Curved rails guard the front of a milking stall. A cow's forefoot could slip between the lowest two, so that gap has to be closed.

Measured from the point where the rails' centre line leaves the column's wall, and from the deck:

- The two rails are stainless tubes of 33.7 diameter, with axes at heights 180 and 695.
- In plan both run 608 to a corner, turn through 70° on a centre-line radius of 780, and end at a post of 33.7 diameter whose axis is 690 past the corner.
- The filler must follow the rails and leave no edge standing out toward the cow.
- It takes knocks from hooves, and is hosed daily with acid and alkali.
- 300 stalls a year, one in each.

The rails lie 515 mm apart between axes, so 481.3 mm is left between their surfaces. The sheet is exactly that high. Its long edges butt on the tubes' crowns, where they can be welded and where no edge stands proud.

It is 1.9 mm stainless 304, like the rails in its resistance to the wash. One face follows the rails' centre line with the same 780 mm radius. That single wide curve can be rolled from a plain laser-cut rectangle, about 1,124 × 481 mm, with no press tool. The curve also stiffens the sheet against a hoof.

The far end stops at the post's surface, 16.85 mm short of its axis. At the column it ends 18 mm from the wall, measured along the rails.

The part in CadQuery (millimetres):

```python
"""Guard sheet. Heights are from the deck. In plan the rails' centre line leaves the column's wall at (-1145, 160), not at the origin."""

import math
import cadquery as cq


def radial(radius, degrees, centre=(0, 0)):
    return centre[0] + radius * math.cos(math.radians(degrees)), centre[1] + radius * math.sin(math.radians(degrees))


GAUGE14 = 1.9
RAIL = (33.7, 2.6)
GUARD_START, GUARD_HEADINGS, GUARD_LEGS, GUARD_RADIUS = (-1130, 167), (205, 135), (625, 690), 780
GUARD_KNEE = radial(GUARD_LEGS[0], GUARD_HEADINGS[0], GUARD_START)
GUARD_POST = radial(GUARD_LEGS[1], GUARD_HEADINGS[1], GUARD_KNEE)
GUARD_PITCH = 258
GUARD_RAILS = [180, *(695 + GUARD_PITCH * k for k in range(4))]

start = radial(35, GUARD_HEADINGS[0], GUARD_START)
end = radial(-RAIL[0] / 2, GUARD_HEADINGS[1], GUARD_POST)

# The bend's centre lies to the right of the line, the sheet to the left
left = [heading + 90 for heading in GUARD_HEADINGS]
reach = GUARD_RADIUS * math.tan(math.radians(GUARD_HEADINGS[0] - GUARD_HEADINGS[1]) / 2)
centre = radial(-GUARD_RADIUS, left[0], radial(-reach, GUARD_HEADINGS[0], GUARD_KNEE))
bend = (left[0], sum(left) / 2, left[1])
near = [radial(GUARD_RADIUS, angle, centre) for angle in bend]
far = [radial(GUARD_RADIUS + GAUGE14, angle, centre) for angle in bend]

bottom, top = GUARD_RAILS[0] + RAIL[0] / 2, GUARD_RAILS[1] - RAIL[0] / 2
result = (
    cq.Workplane("XY", origin=(0, 0, bottom))
    .moveTo(*start)
    .lineTo(*near[0])
    .threePointArc(near[1], near[2])
    .lineTo(*end)
    .lineTo(*radial(GAUGE14, left[1], end))
    .lineTo(*far[2])
    .threePointArc(far[1], far[0])
    .lineTo(*radial(GAUGE14, left[0], start))
    .close()
    .extrude(top - bottom)
)
```
